We need the piece that stands a pump motor on the cold cover of a chiller's bath and seals the shaft where it passes through. Measure down from the motor's mounting face.

- Motor: 42 mm square, 290 g, with a 21.95 mm pilot 2 mm long and four M3 threads on a 31 mm square.
- Cover: 1.5 mm steel, top face 11 mm down, with a 28.2 mm centre hole and screw holes matching the motor. A rubber gasket on it is 0.4 mm thick when squeezed.
- Shaft: 12 mm, starting 2.5 mm down, 3,200 rpm, with an M4 set screw 6.5 mm down that a key should reach. Its lip seal is 12 x 22 x 7 mm.

The bath goes down to -15 °C and can stand 23.5 mm down. Neither its vapour nor much of its cold may reach the motor. Foam on the cover leaves a gap 56 mm wide. We build 2,000 a year.

Some vapour will pass any lip seal, so the space between seal and motor is open to the air. I turn the lantern from acetal, which carries little heat between motor and cover and stands the damp.

The flange is 54 mm across and 10.6 mm high, which with the 0.4 mm gasket fills the 11 mm. A 28 mm spigot centres it in the cover. One 22 mm bore takes both the motor's pilot and the seal, so the two share an axis. The seal rests on a 1.5 mm ledge, 16.5 mm down, whose 14 mm hole clears the shaft by 1 mm all round. The underside, 18 mm down, stays 5.5 mm above the highest liquid.

A 5 mm hole drilled right across, 6.5 mm down, is the vent. It passes just above the seal and level with the set screw, so a 2 mm key fits through it. Four 3.4 mm holes let the motor's screws through from below.

The part in CadQuery (millimetres):

```python
"""Motor lantern. It stands the motor off the cold cover and holds the shaft seal; the room between seal and motor is open to the air."""

import cadquery as cq

SHEET = 1.5
COVER_Z = 402
COVER_TOP = COVER_Z + SHEET
SHAFT_D = 12
MOTOR_Z = COVER_TOP + 11
MOTOR_PITCH = 31
MOTOR_PILOT = 22
SET_SCREW_Z = MOTOR_Z - 6.5
LANTERN_D = 54
LANTERN_H = 10.6
SPIGOT_D = 28
VENT_D = 5
LIP_SEAL_DEPTH = 16.5
LANTERN = [(SPIGOT_D, -LIP_SEAL_DEPTH - 1.5), (SPIGOT_D, -LANTERN_H), (LANTERN_D, -LANTERN_H), (LANTERN_D, 0)]


def turned(outline):
    """A piece turned to its outline."""
    return (
        cq.Workplane("XZ")
        .polyline([(d / 2, z) for d, z in outline])
        .close()
        .revolve(360, (0, 0, 0), (0, 1, 0))
    )


lantern = turned([(SHAFT_D + 2, LANTERN[0][1]), *LANTERN, (MOTOR_PILOT, 0), (MOTOR_PILOT, -LIP_SEAL_DEPTH), (SHAFT_D + 2, -LIP_SEAL_DEPTH)])

motor_screws = (
    cq.Workplane("XY")
    .rarray(MOTOR_PITCH, MOTOR_PITCH, 2, 2)
    .circle(3.4 / 2)
    .extrude(-LANTERN_H)
)
vent = (
    cq.Workplane("XZ")
    .center(0, SET_SCREW_Z - MOTOR_Z)
    .circle(VENT_D / 2)
    .extrude(LANTERN_D / 2, both=True)
)

result = lantern.cut(motor_screws).cut(vent)
```
